Round the live cathode of a sputter gun goes an earthed shield, so that plasma burns only on the target. Datum: the gun's axis and the front face of the target's clamp, backward being positive.

- Clamp and cathode: Ø68, live; the clamp's opening is Ø47.
- Earthed base behind: Ø70.8, from 53 to 69, with two opposite M3 threads at 61.
- The gap to live metal must stay between 0.75 and 2 everywhere.
- Targets are usually 3.18 thick. With those of 4 to 5, the clamp stands forward by as much more.
- A shutter turns in front. Its plane leans 13° and crosses the axis at -23. Little metal should escape between it and the shield.
- The shield is taken off often and bead-blasted. It meets argon plasma.
- 120 a year.

The bore is 71: it slides on the base with 0.2 mm of play and leaves 1.5 mm round the Ø68 cathode. The front lip also stands 1.5 mm off the clamp. Both gaps are too narrow for plasma at coating pressure.

Thick targets push the clamp forward by 0.8 to 1.8 mm. So there are two pairs of screw holes a quarter turn apart, one pair 1.3 mm further back. Turned by 90°, the shield sits 1.3 mm further forward, and the gap is 1.0 to 2.0 mm. The 3.4 mm holes leave 0.2 mm of play either way on the M3 screws. So with a 4 mm target the shield must be pushed back while they are tightened, which makes the gap 1.8 mm; left forward, it would be 2.2, over the limit.

The lip opens to 53 mm, wider than the clamp's 47, and carries a chimney 9 mm long. That leaves a 3 mm ring of live clamp bare. It lies outside the magnets, where the plasma is weak, but a trace of its steel can get into the film.

The chimney's edge is square to the axis, so it ends 4.5 mm from the leaning shutter on one side and 17 mm on the other, and 1.3 mm nearer when the shield is turned for thick targets. On the wide side some metal does escape sideways, though the shut blade hides the mouth from the whole wafer. An edge cut parallel to the shutter would strike it once the shield is turned by 90°.

It is 304, which stands blasting, with walls of 1.5 mm. It is bored from hollow bar while the wall is still thick, then turned thin outside, and electropolished.

CAD program (CadQuery, mm):

```python
"""Ground shield. z = 0 is the inside of its lip, 1.5 in front of the clamp's face; z runs backward."""

import cadquery as cq

CLEAR = {3: 3.4, 4: 4.5, 5: 5.5, 6: 6.6, 8: 9}
BASE_TOP, BASE_T, INSULATOR_T, CAP_T, CATHODE_T = -88, 16, 5, 24, 19
BASE_Z = BASE_TOP - BASE_T
CAP_TOP = BASE_Z - INSULATOR_T
CATHODE_Z = CAP_TOP - CAP_T - CATHODE_T
CATHODE_D, DARK_SPACE, SHIELD_T, SHIELD_DROP, CHIMNEY_D, CHIMNEY_H = 68, 1.5, 1.5, 1.3, 56, 9
BASE_D = CATHODE_D + 2 * DARK_SPACE
CLAMP_T = 5


def turned(*points):
    """Revolves (diameter, z) points about z."""
    return cq.Workplane("XZ").polyline([(d / 2, z) for d, z in points]).close().revolve(360, (0, 0, 0), (0, 1, 0))


def cross_rod(d, plane, z):
    """A rod right across the shield at height z, along the plane's normal."""
    return cq.Workplane(plane, origin=(0, 0, z)).circle(d / 2).extrude(outside, both=True)


high, outside = BASE_TOP - CATHODE_Z + CLAMP_T + DARK_SPACE, BASE_D + 2 * SHIELD_T
mouth, foot = CHIMNEY_D - 2 * SHIELD_T, -SHIELD_T - CHIMNEY_H
shield = (
    turned((mouth, 0), (BASE_D, 0), (BASE_D, high), (outside, high), (outside, -SHIELD_T), (CHIMNEY_D, -SHIELD_T), (CHIMNEY_D, foot), (mouth, foot))
    .cut(cross_rod(CLEAR[3], "XZ", high - BASE_T / 2))
    .cut(cross_rod(CLEAR[3], "YZ", high - BASE_T / 2 + SHIELD_DROP))  # a quarter turn lets it down for targets of 4 to 5
)

result = shield
```
